The wrist servo of a desktop robot arm turns the hand through this one side plate. With zero on the wrist axis, x forward and y toward the underside, the servo's horn has a 7 mm hub on the axis, reaching 3.2 mm through the plate, and a 2.2 mm tapping screw at (13.5, 0); it brings up to 0.18 N m. The palm is a 3 mm plate that meets this one square, with its mid-plane at y = 2.5. It has a tab 11 mm long and 3 mm deep centred at x = 36.5, and an M3 screw enters its edge at x = 26.5. The hand should be light, as it hangs at the end of the arm. Yearly quantity: 300.

All the wrist's torque enters at the horn and leaves through the palm's tab and screw. A laser-cut plate of 3 mm acrylic matches the depth of both hub and tab.

Round the axis the plate has an 8 mm radius. Ahead of it the top edge drops in a double arc, to leave a bar 11 mm wide with the palm's slot along its middle, so 3.9 mm of acrylic lies above and below the slot. The bar ends at x = 47, with 3.5 mm corners.

The slot is 11.2 × 3.2 mm, for 0.2 mm of play. The hub hole of 7.1 mm and the screw hole of 2.3 mm fit closely and key the plate to the horn. The weakest section is at that screw hole, where stall torque gives about 4 MPa.

The model, in OpenSCAD:

```openscad
// Hand plate far.

$fn = 96;

T = 3;  // cast acrylic sheet, picked to measure 2.9 to 3.05
CLEAR_D = 3.2;  // M3 passes
HORN_SCREW_HOLE_D = 2.3;  // close on the screw: with the hub it keys the plate to its horn
HUB_HOLE_D = 7.1;  // takes the hub of a servo horn
SLOT_PLAY = 0.2;  // tab in its slot
HORN_SCREW_R = 13.5;
TAB_L = 11;
LINK_END_W = 16;
HAND_L = 47;
HAND_W = 11;
HAND_R = 3.5;
HAND_NECK = [2, 15];
HAND_DROP = (LINK_END_W - HAND_W) / 2;  // the palm lies this far under the wrist axis
HAND_SCREW_X = 26.5;  // into a nut in the palm
HAND_TAB_X = 36.5;

eps = 0.01;

// Points of an arc about c, from one angle to another.
function arc(c, r, from, to) =
    let (n = ceil($fn * abs(to - from) / 360))
    [for (i = [0:n]) let (t = from + (to - from) * i / n) c + r * [cos(t), sin(t)]];

// Two equal arcs that lead from the level edge at a up to the level edge at b, to its right.
function s_bend(a, b) =
    let (
        half = (b - a) / 2,
        r = (half * half) / (2 * half.y),
        sweep = 2 * atan2(half.y, half.x),
        n = ceil($fn * sweep / 360)
    )
    concat(
        [for (i = [0:n]) let (t = sweep * i / n) a + r * [sin(t), 1 - cos(t)]],
        [for (i = [n - 1:-1:0]) let (t = sweep * i / n) b - r * [sin(t), 1 - cos(t)]]
    );

// Round holes, to be cut from a sketch.
module holes(d, places) {
    for (p = places) translate(p) circle(d = d);
}

// Holes for a horn's hub at x, and for a screw in each of its arms.
module horn_seat(x, ways) {
    holes(HUB_HOLE_D, [[x, 0]]);
    holes(HORN_SCREW_HOLE_D, [for (way = ways) [x + way * HORN_SCREW_R, 0]]);
}

// A side plate of the hand, with the slot for the palm's tab and the hole for its screw; +y is its underside.
module hand_outline() {
    r = LINK_END_W / 2;
    top = HAND_DROP - HAND_W / 2;
    difference() {
        polygon(concat(
            arc([0, 0], r, 90, 270),
            s_bend([HAND_NECK[0], -r], [HAND_NECK[1], top]),
            arc([HAND_L - HAND_R, top + HAND_R], HAND_R, -90, 0),
            arc([HAND_L - HAND_R, r - HAND_R], HAND_R, 0, 90)
        ));
        translate([HAND_TAB_X, HAND_DROP])
            square([TAB_L + SLOT_PLAY, T + SLOT_PLAY], center = true);
        holes(CLEAR_D, [[HAND_SCREW_X, HAND_DROP]]);
    }
}

difference() {
    linear_extrude(T) hand_outline();
    translate([0, 0, -eps]) linear_extrude(T + 2 * eps) horn_seat(0, [1]);
}
```
